A 24 GHz antenna turns under the tail of a spraying drone and needs a cover that radar waves pass through, in full sun, fertiliser mist and the jet of a hose. From the flange of its base, 112 mm across, a spigot tapers from 107.3 to 106.9 mm over 13.05 mm, and a soft 2 mm seal lies at its foot, squeezed to 1.55 mm under the cover's rim. All further heights count from that rim. Three M3 threads point inward at 7.5 mm. The antenna sweeps a cylinder 74 mm across up to 114 mm. Beyond it, a fixed plate between 133 and 137 mm has a 14.3 mm hole on the axis, through which the cover must steady the radar's free end against about 30 N. Production is 20,000 a year.

Glass fibre would add loss at 24 GHz, so the cover is unfilled ASA, which also stands up to sunlight. The wave is about 7.3 mm long in ASA (permittivity about 2.9). A plain wall of about 2 mm would be close to a quarter of that, which reflects the most, nearly a quarter of the power each way. So the wall is half a wave, about 3.65 mm, at which the echoes from its two faces cancel. It steps inward to that 12 mm above the rim, 0.5 mm beyond the spigot's end, and keeps it up the sides and through crown and stub.

The body is 112 mm across at the rim and 128 mm high, which clears the antenna by about 10 mm inside the crown. It tapers gently toward the crown, so it draws off a plain core.

A hollow stub, 14 mm across and 17 mm long, grows from the crown through the fixed plate. The plate bears only about 7 mm from the crown, so 30 N bends the stub with 0.2 N m, roughly 0.8 MPa. Its end is closed to keep water out.

The rim presses on the seal, and three 3.2 mm holes take the screws that hold it down. They cross the direction of pull and are drilled after moulding. Since they open above the seal, a rubber washer under each screw's head keeps the jet out. The gate sits at the stub, so the melt flows evenly down all sides.

The model, in build123d:

```python
"""Rear dome."""

from collections import namedtuple
from math import copysign, cos, radians, sin, tan
from build123d import *

DOME_D = 112
DOME_H = 128
CUT = Mode.SUBTRACT


def rod(a, b, d, d_end=None):
    """A cylinder or cone from a to b."""
    way = Vector(b) - Vector(a)
    seat = Plane(a, z_dir=way)
    return Solid.make_cone(d / 2, d_end / 2, way.length, seat) if d_end and d_end != d else Solid.make_cylinder(d / 2, way.length, seat)


def peg(x, y, z0, z1, d, draft=0):
    """An upright boss or core pin, d across at z0, which narrows toward z1 by its draft."""
    return rod((x, y, z0), (x, y, z1), d, d - 2 * abs(z1 - z0) * tan(radians(draft)))


def ring_of(r, count, first=0):
    return [(r * cos(radians(first + 360 * k / count)), r * sin(radians(first + 360 * k / count))) for k in range(count)]


def sketch(corners, z=0, inset=0):
    """A closed outline through corners (x, y) or (x, y, radius), moved inward by inset."""
    points = [Vector(c[0], c[1], z) for c in corners]
    hand = copysign(1, sum(a.cross(b).Z for a, b in zip(points, points[1:] + points[:1])))
    marks = []
    for k, (p, c) in enumerate(zip(points, corners)):
        back, on = (points[k - 1] - p).normalized(), (points[(k + 1) % len(points)] - p).normalized()
        half, middle, convex = radians(back.get_angle(on)) / 2, (back + on).normalized(), copysign(1, on.cross(back).Z * hand)
        p += middle * (convex * inset / sin(half))
        r = max(c[2] - convex * inset, 0.3) if c[2:] and c[2] else 0
        marks.append([p + back * (r / tan(half)), p + middle * (r / sin(half) - r), p + on * (r / tan(half))] if r else [p])
    edges = []
    for mark, following in zip(marks, marks[1:] + marks[:1]):
        edges += [Edge.make_three_point_arc(*mark)] if mark[1:] else []
        edges += [Edge.make_line(mark[-1], following[0])] if (mark[-1] - following[0]).length > 1e-4 else []
    return Wire(edges)


def turned(corners):
    """A half section (r, z) or (r, z, radius) revolved about z."""
    return Solid.revolve(Plane.XZ * Face(sketch(corners)), 360, Axis.Z)


Bore = namedtuple("Bore", "at along d depth kind", defaults=["drilled"])      # kind: drilled, reamed, tapped (through) or blind (tapped)
PITCH = {2.5: 0.45, 3: 0.5, 4: 0.7, 5: 0.8, 6: 1, 8: 1.25}                    # ISO coarse threads


def drill(bores):
    """Cuts holes; a blind thread ends in its tap drill's hole."""
    for b in bores:
        seat = Plane(b.at, z_dir=b.along)
        if b.kind == "blind":
            core, deep = (b.d - PITCH[b.d]) / 2, b.depth + 3 * PITCH[b.d]
            add(seat * turned([(0, -1), (b.d / 2, -1), (b.d / 2, b.depth), (core, b.depth), (core, deep), (0, deep + 0.6 * core)]), mode=CUT)
        else:
            add(seat * peg(0, 0, -1, b.depth, b.d), mode=CUT)


DOME_WALL, DOME_SCREW_Z = 2.2, 7.5          # the wall round the spigot
HALF_WAVE = 3.65                            # the wall above it: half a wave in ASA at 24 GHz, which reflects least
DOME_HOLES = [Bore((x, y, DOME_SCREW_Z), (-x, -y, 0), 3.2, 4) for x, y in ring_of(DOME_D / 2, 3, 60)]


def dome(stub):
    r, w, h = DOME_D / 2, DOME_WALL, HALF_WAVE
    crown = [(7, DOME_H), (6.8, DOME_H + 17), (0, DOME_H + 17), (0, DOME_H + 17 - h), (6.8 - h, DOME_H + 17 - h), (7 - h, DOME_H - h)] if stub else [(0, DOME_H), (0, DOME_H - h)]
    with BuildPart() as part:
        add(turned([(r, 0), (r - 0.15, 12), (r - 0.7, 12.5), (r - 2.4, DOME_H, 5), *crown, (r - 2.4 - h, DOME_H - h, 5 - h), (r - 0.7 - h, 12), (r - w - 0.15, 12), (r - w, 0)]))
    return part.part


cast = False
stub = True
cast = cast

with BuildPart() as part:
    add(dome(stub))
    drill([] if cast else DOME_HOLES)

result = part.part
```
